One worm design has to serve both axes of the camera head, pan and tilt; each robot takes two, so 400 a year.

Measure along the shaft from the inner face of the front bearing. The rear bearing's inner face is at 132 mm. Both are 6900 (10 x 22 x 6). The wheel's axis crosses at 50 mm for pan and at 70 mm for tilt. A toothed pulley with a 10 mm bore sits from 143 to 158, its set screw at 154.5.

The bronze wheel has 60 teeth of module 1.25, for a right-hand, single-start worm of 17.5 mm pitch diameter at 46.35 mm centres. It can load the worm with 425 N along its axis. The worm turns at up to 600 rpm in grease, must lock when the power is off, and must pass an 18 mm hole only with its plain ends.

Two wheel positions, one part: the thread runs from 36 to 84 mm, so it reaches at least 14 mm to each side of either wheel's axis. The mesh needs just under that.

The lead angle is asin(1.25 / 17.5) = 4.1°, low enough to lock in grease. All that sliding wears the flanks, so I turn the worm from 42CrMo4, harden the thread by induction and polish it.

The thread is 20 mm over its tips and 14.4 at its root. Thrust and separating force bend it with about 7.1 N m, or 24 MPa at the root. Stiffness matters more than strength here, so the shanks stay 13 mm thick up to the bearings. They end in shoulders that bear on the inner rings.

The journals are ground to 10.01 mm for a light press fit. The pulley's end is 9.98 mm, so that the pulley slides on, and has a flat under the set screw.

CAD program (FreeCAD, mm):

```python
"""Worm. Single start, right hand; its groove faces +x at z = 0.

z runs toward the pulley, and the front bearing's inner face is at z = -50.
"""

from math import asin, cos, pi, radians, tan

import FreeCAD as App
import Part
from FreeCAD import Vector

EDGE_BREAK = 0.5  # lead-in on turned ends
MODULE = 1.25
WORM_D = 17.5
BACKLASH = 0.02
LEAD_ANGLE = asin(MODULE / WORM_D)
LEAD = pi * MODULE / cos(LEAD_ANGLE)
FRONT_PLATE_Y = -50
REAR_PLATE_Y = 82
PULLEY_Y = 93
WORM_OUT = [(10.01, FRONT_PLATE_Y - 6, FRONT_PLATE_Y), (13, FRONT_PLATE_Y, -14), (WORM_D + 2 * MODULE, -14, 34), (13, 34, REAR_PLATE_Y),
            (10.01, REAR_PLATE_Y, REAR_PLATE_Y + 7), (9.98, REAR_PLATE_Y + 7, PULLEY_Y + 15)]
WORM_FLAT = (4.4, PULLEY_Y + 7, PULLEY_Y + 15)


def block(xs, ys, zs):
    return Part.makeBox(xs[1] - xs[0], ys[1] - ys[0], zs[1] - zs[0], Vector(xs[0], ys[0], zs[0]))


def spun(corners):
    """Revolves an outline of (r, z) about z."""
    points = [Vector(r, 0, z) for r, z in corners]
    face = Part.Face(Part.makePolygon(points + points[:1]))
    return face.revolve(Vector(0, 0, 0), Vector(0, 0, 1), 360)


def contour(steps):
    """(r, z) along steps of (diameter, from, to), with a lead-in on each edge that stands out."""
    points = []
    for k, (d, z0, z1) in enumerate(steps):
        ends = []
        for z, inward, other in ((z0, 1, k - 1), (z1, -1, k + 1)):
            stands_out = not 0 <= other < len(steps) or d - steps[other][0] > 3 * EDGE_BREAK
            ends.append([(d / 2 - EDGE_BREAK, z), (d / 2, z + inward * EDGE_BREAK)] if stands_out else [(d / 2, z)])
        points += ends[0] + ends[1][::-1]
    return points


def turned(outside):
    return spun(contour(outside) + [(0, outside[-1][2]), (0, outside[0][1])])


WORM_ROOT = WORM_D / 2 - 1.25 * MODULE
WORM_GAP = LEAD / 2 + BACKLASH - 2.5 * MODULE * tan(radians(20))  # the groove's width at its root

_, z0, z1 = WORM_OUT[2]
depth = 2.25 * MODULE + 0.3
wide = WORM_GAP / 2 + depth * tan(radians(20))

worm = turned(WORM_OUT)
worm = worm.cut(block((WORM_FLAT[0], 6), (-4, 4), WORM_FLAT[1:]))

section = Part.makePolygon([
    Vector(WORM_ROOT, 0, -WORM_GAP / 2),
    Vector(WORM_ROOT + depth, 0, -wide),
    Vector(WORM_ROOT + depth, 0, wide),
    Vector(WORM_ROOT, 0, WORM_GAP / 2),
    Vector(WORM_ROOT, 0, -WORM_GAP / 2),
])
pipe = Part.BRepOffsetAPI.MakePipeShell(Part.makeHelix(LEAD, LEAD, WORM_D / 2))
pipe.setBiNormalMode(Vector(0, 0, 1))  # keeps the section in a plane through the axis
pipe.add(section)
pipe.build()
pipe.makeSolid()
turn = pipe.shape()
for k in range(int(z0 / LEAD) - 2, int(z1 / LEAD) + 2):
    worm = worm.cut(turn.translated(Vector(0, 0, k * LEAD)))

result = worm
Part.show(result)
```
